- The part encloses a small brushless motor, holds its stator and lets the leads out. Lengths run from its rear end, z = 0.
- Rear cap: meets the end at z = 0, with a spigot 51.95 mm across and 2 long.
- Front adapter: meets the end at z = 55, with a spigot 52.95 mm across and 2 long. Both neighbours are 56 mm outside.
- Stator stack: 52.95 mm across, 32 long, bonded in, rear face at z = 16.1.
- Leads leave sideways at z = 9 through a rubber grommet made for an 8 mm hole in a 2 mm wall; its lips are 12 mm across.
- Three M3 tie screws inside clamp the part endways with about 6 kN in all.
- It passes the winding's heat, 7 to 10 W, to the air and to the adapter.
- Indoors, dusty. 1,500 a year.

Heat has to cross the wall and the stator has to sit in line with both end pieces, so I turn this from 6061-T6 tube.

The bore has two steps. From the front it is 53 mm, which takes the adapter's spigot and the stack, each with 0.05 mm of play. At z = 16.1 it drops to 52 mm. That 0.5 mm shoulder stops the stack at the right depth during bonding, and the smaller bore takes the rear spigot.

With 56 mm outside, flush with the neighbours, the wall is 1.5 mm round the stack and 2 mm at the rear, as the grommet needs. The clamping force on the thinner section, 257 mm², gives 23 MPa. The 8 mm lead hole goes through one side only, with 5 mm of metal left to the rear end. The ends have 0.2 mm chamfers.

The part in CadQuery (millimetres):

```python
"""Motor tube."""

import cadquery as cq

BODY_D = 56
FLANGE_L = 16
RING_L = 30
ADAPTER_L = 7
TUBE_L = 55
SEAM = 0.2  # chamfer where two housing pieces meet
TUBE_BORE = 52
STATOR_SEAT = 53
STACK_L = 32
INSULATOR_T = 1
COIL_BUILD = 4.9
GROMMET_HOLE = 8
LEAD_AT = 9
X_FLANGE = -FLANGE_L
X_RING = X_FLANGE - RING_L
X_ADAPTER = X_RING - ADAPTER_L
X_TUBE = X_ADAPTER - TUBE_L
X_STACK = X_ADAPTER - 1 - COIL_BUILD - INSULATOR_T - STACK_L

tube = (
    cq.Workplane("XY")
    .circle(BODY_D / 2)
    .circle(TUBE_BORE / 2)
    .extrude(TUBE_L)
    .faces(">Z")
    .workplane()
    .hole(STATOR_SEAT, TUBE_L - (X_STACK - X_TUBE))
    .faces("<Z or >Z")
    .edges()
    .chamfer(SEAM)
)
grommet_hole = (
    cq.Workplane("YZ")
    .center(0, LEAD_AT)
    .circle(GROMMET_HOLE / 2)
    .extrude(BODY_D)
)

result = tube.cut(grommet_hole)
```
